A cart's joystick hangs on a removable arm that plugs into any of three places on an overhead arch. Design the receiver; three are needed this year.

The arm ends in a round spigot, 17.92 mm in diameter and 50 mm long, behind a 20 mm shoulder that must stop on your mouth face. An M8 thumb screw, in a weld nut 14 mm across flats, presses on a flat centred 38 mm from the spigot's tip. The arch is 25.4 mm square tube with a 3.175 mm wall. Your piece is welded on its outer face, with its back flush with the arch's rear, pointing forward. At two of the places a strut of the same tube stands beside it, centre 25.4 mm away.

A rider may hang on the arm: 250 N down, 333 mm from the mouth. It works outdoors.

The load puts 250 × 0.333 = 83 N m into the bore, and any play shows up at the joystick. Offcuts of the frame tube would be free, but their 19 mm square inside would let the spigot rattle by more than 1 mm.

I take solid 25.4 mm square bar in S355, sawn to 50 mm, the spigot's full length. It lies flat on the arch and fills the space up to the strut, which gives a second weld there. The bore is 18 mm, leaving 0.08 mm of play, or about 1.1 mm from top to bottom at the load point, and at least 3.7 mm of wall. It is drilled and reamed after welding, so weld distortion cannot close it. A 0.5 mm countersink leads the spigot in. The bore is plugged while the frame is painted, since a coat of 0.06 mm on its wall would take up all the play, and then greased against rust.

The 10.5 mm cross hole for the thumb screw is 38 mm from the back. That is 12.6 mm ahead of the arch and the strut, where fingers can turn the screw. The hole's size is that of the weld nut's locating collar. The usual 9 mm clearance hole for M8 would be 1.5 mm too small for the collar, and the nut could not sit flat on the bar.

The model, in FreeCAD:

```python
"""Joystick socket. A stub of square bar, reamed for the arm's spigot, with a hole under the thumb screw's weld nut."""

import FreeCAD as App
import Part
from FreeCAD import Vector

WELD_NUT_HOLE = 10.5  # for the locating collar of an M8 weld nut
FINE_EDGE = 0.5
TUBE = 25.4
HALF = TUBE / 2
SOCKET_L = 50
SOCKET_SCREW_AT = 38
SOCKET_BORE = 18

X = Vector(1, 0, 0)

piece = Part.makeBox(SOCKET_L, TUBE, TUBE, Vector(0, -HALF, -HALF))
piece = piece.cut(Part.makeCylinder(SOCKET_BORE / 2, SOCKET_L, Vector(0, 0, 0), X))
piece = piece.cut(
    Part.makeCone(SOCKET_BORE / 2, SOCKET_BORE / 2 + FINE_EDGE, FINE_EDGE, Vector(SOCKET_L - FINE_EDGE, 0, 0), X)
)
piece = piece.cut(Part.makeCylinder(WELD_NUT_HOLE / 2, HALF, Vector(SOCKET_SCREW_AT, 0, 0)))

result = piece
Part.show(result)
```
